This part closes a drone's battery pack from above; the pack slides into the aircraft under a flat roof.

Datum: centreline, y rearward, z up from the aircraft's seam.
- Tray below: joint at z -8. Outline 34 mm wide from y -76, 49.8 mm from y -66, 58 mm from y 90.2 to 103.5. A tongue, 0.8 mm high, stands up 0.7 mm inside it.
- Aircraft's roof: z -1.2, ending at y 70. Behind the mouth, from y 90 to 100, the body's underside lies at z 0.
- Cells: top at z -7.2; they may swell by 15%, 3.8 mm. On top, along their edges, where they swell least, lie two pads of soft foam, 8 x 60 mm and 5 mm thick, which the lid must press on.
- Connector: 24 x 8 mm, centred on z -8 at the front, with a flange 29 x 2 mm at y -74.6 that takes the plugging force.
- Release latch: an upright stem, 4.2 mm thick at its foot and slimmer above, at y 89.5, top at z -5.3. It must be guided and stopped after 2.4 mm of lift. Its spring, 6.4 mm across, needs an upper seat at z -19.
- A printed label, up to 28 x 100 mm.

Yearly need: 30,000. The pack may be dropped.

Cells that swell, in a pack that may be dropped, ask for a tough, flame-retardant plastic: PC-ABS V0, with a 1.3 mm wall. Its top lies at z -1.6, which leaves 0.4 mm under the roof and 4.3 mm over the cells, more than the swelling asked for. So the lid squeezes the foam pads by 0.7 mm. The nose's top edge is bevelled by 1.4 mm to find its way under the roof.

The rim is rebated for the tray's tongue, and the two are welded ultrasonically. In the nose, two ribs stand behind the connector's flange and share the plugging force with the tray.

The latch is guided from here because the stem needs length. A sleeve hangs down to z -19 behind the cells. Its bore is 4.3 mm at the mouth and narrows upward with the stem, and its 7 mm end face seats the spring. The bore's closed end at z -2.9 stops the stem after 2.4 mm.

A field 30 x 107 mm, sunk 0.3 mm, keeps the label from rubbing on the roof.

The model, in build123d:

```python
"""Battery lid."""

import math
from build123d import *

DRAFT, SHUT_OFF = 1, 3  # the edges of a window, where the mould's halves shut on each other, lean more
CORNER_R = 0.75
BELLY_DEPTH = (7, 12, 21, 32, 38, 38, 38, 38, 38, 38, 38, 38, 38, 38)
BELLY = -max(BELLY_DEPTH)
MOUTH_Y = 90
PACK_W, PACK_Y, PACK_Z, PACK_SPLIT, PACK_WALL, PACK_DRAFT = 49.8, -66, (-34, -1.6), -8, 1.3, 0.7
PACK_NOSE_W, PACK_NOSE_Y, PACK_NOSE_Z = 34, -76, -14.5
CAP_W, CAP_Y, CAP_Z = 58, (MOUTH_Y + 0.2, 103.5), (BELLY, -0.4)
PACK_EDGE, CAP_EDGE = PACK_WALL + CORNER_R, (1.2, 0.8)
PACK_RIB = 1.3
LEAD_IN = 1.4
PLUG_W = 24
PLUG_H = 8
FLANGE_T = 2
FLANGE_PLAY = 0.1
LATCH_STEM_Y = 89.5
LATCH_STEM_D = 4
SLEEVE_Z = -19
DOWN = (0, 0, -1)


def plate(w, l, r, x=0, y=0, z=0):
    """A level rectangle with round corners."""
    with BuildSketch(Plane.XY.offset(z)) as outline:
        with Locations((x, y)):
            RectangleRounded(w, l, r) if r else Rectangle(w, l)
    return outline.sketch


def span(w, y0, y1, r, z):
    return plate(w, y1 - y0, r, 0, (y0 + y1) / 2, z)


def both_sides(*shapes):
    return [*shapes, *(s.mirror(Plane.YZ) for s in shapes)]


def post(d, z0, z1, draft=DRAFT, at=(0, 0)):
    """A round post of diameter d at z0, which narrows toward z1; a negative draft widens it."""
    high = abs(z1 - z0)
    return Solid.make_cone(d / 2, d / 2 - high * math.tan(math.radians(draft)), high, Plane((*at, z0), z_dir=(0, 0, z1 - z0)))


def rib(a, b, thick, z0, z1, draft=0.6):
    """A straight rib between two spots of the plan, so thick at z0, which thins toward z1."""
    run = Vector(b) - Vector(a)
    foot = Location(Vector(a) + run / 2 + (0, 0, z0), math.degrees(math.atan2(run.Y, run.X))) * plate(run.length, thick, 0)
    return Solid.extrude_taper(foot.face(), (0, 0, z1 - z0), draft)


def level(edges, *heights):
    """Those that lie flat at one of these heights."""
    return edges.filter_by(lambda e: any(all(abs((e @ t).Z - z) < 0.001 for t in (0, 0.5, 1)) for z in heights))


FLANGE_Y = PACK_NOSE_Y + PACK_WALL + FLANGE_PLAY


def pack_form(side, inset=0, high=None):
    """One half of the battery's case (tub, stepped nose and the deeper rear cap), smaller all round by inset."""
    ends = (PACK_Z[1], PACK_Z[1], CAP_Z[1]) if side > 0 else (PACK_Z[0], PACK_NOSE_Z, CAP_Z[0])
    outlines = ((PACK_W, PACK_Y, CAP_Y[0] + 5, 3), (PACK_NOSE_W, PACK_NOSE_Y, PACK_Y + 8, 2.5), (CAP_W, *CAP_Y, 2.5))
    with BuildPart() as form:
        for (w, y0, y1, r), end in zip(outlines, ends):
            tub = extrude(span(w - 2 * inset, y0 + inset, y1 - inset, r - inset, PACK_SPLIT), amount=high or abs(end - PACK_SPLIT) - inset, dir=(0, 0, side), taper=0 if high else PACK_DRAFT, mode=Mode.PRIVATE)
            edge = CAP_EDGE[side > 0] if w == CAP_W and not inset else PACK_EDGE - inset
            add(tub if high else tub.fillet(edge, level(tub.edges(), end - side * inset)))
    return form.part


def plug_notch(side):
    """The connector's notch in the nose of lid (1) or tray (-1); it widens toward the joint."""
    end = plate(PLUG_W + 0.1, 3.6, 0, 0, PACK_NOSE_Y + 0.8, PACK_SPLIT + side * (PLUG_H + 0.1) / 2)
    return Solid.extrude_taper(end.face(), (0, 0, -side * (PLUG_H / 2 + 1)), -SHUT_OFF)


def pack_ribs(y, x0, x1, z0, z1):
    """A cross rib on each side of the case, with its front face at y."""
    return both_sides(rib((x0, y + PACK_RIB / 2), (x1, y + PACK_RIB / 2), PACK_RIB, z0, z1))


def flange_ribs(z0):
    """Behind the connector's flange; they and the nose's wall take the force of plugging in and pulling out."""
    return pack_ribs(FLANGE_Y + FLANGE_T + FLANGE_PLAY, PLUG_W / 2 + FLANGE_PLAY, PACK_NOSE_W / 2 - PACK_WALL + 0.3, z0, PACK_SPLIT)


with BuildPart() as lid:
    add(pack_form(1))
    # lead-in for the bay's roof
    with BuildSketch(Plane.YZ):
        with Locations((PACK_NOSE_Y, PACK_Z[1])):
            RegularPolygon(LEAD_IN, 4)
    extrude(amount=PACK_W, both=True, mode=Mode.SUBTRACT)
    add(pack_form(1, PACK_WALL), mode=Mode.SUBTRACT)
    add(flange_ribs(PACK_Z[1] - PACK_WALL))
    add(pack_form(1, PACK_WALL / 2 - 0.05, 0.8), mode=Mode.SUBTRACT)
    # label field
    extrude(span(30, -45, 62, 5, PACK_Z[1]), amount=0.3, dir=DOWN, mode=Mode.SUBTRACT)
    # sleeve that guides the latch and seats its spring
    add(post(LATCH_STEM_D + 3, SLEEVE_Z, CAP_Z[1], -0.6, (0, LATCH_STEM_Y)) & pack_form(1, PACK_WALL / 2) + post(10, SLEEVE_Z, PACK_SPLIT + 1, DRAFT, (0, LATCH_STEM_Y)))
    add(post(LATCH_STEM_D + 0.3, SLEEVE_Z, PACK_Z[1] - PACK_WALL, 0.6, (0, LATCH_STEM_Y)), mode=Mode.SUBTRACT)
    add(plug_notch(1), mode=Mode.SUBTRACT)

result = lid.part
```
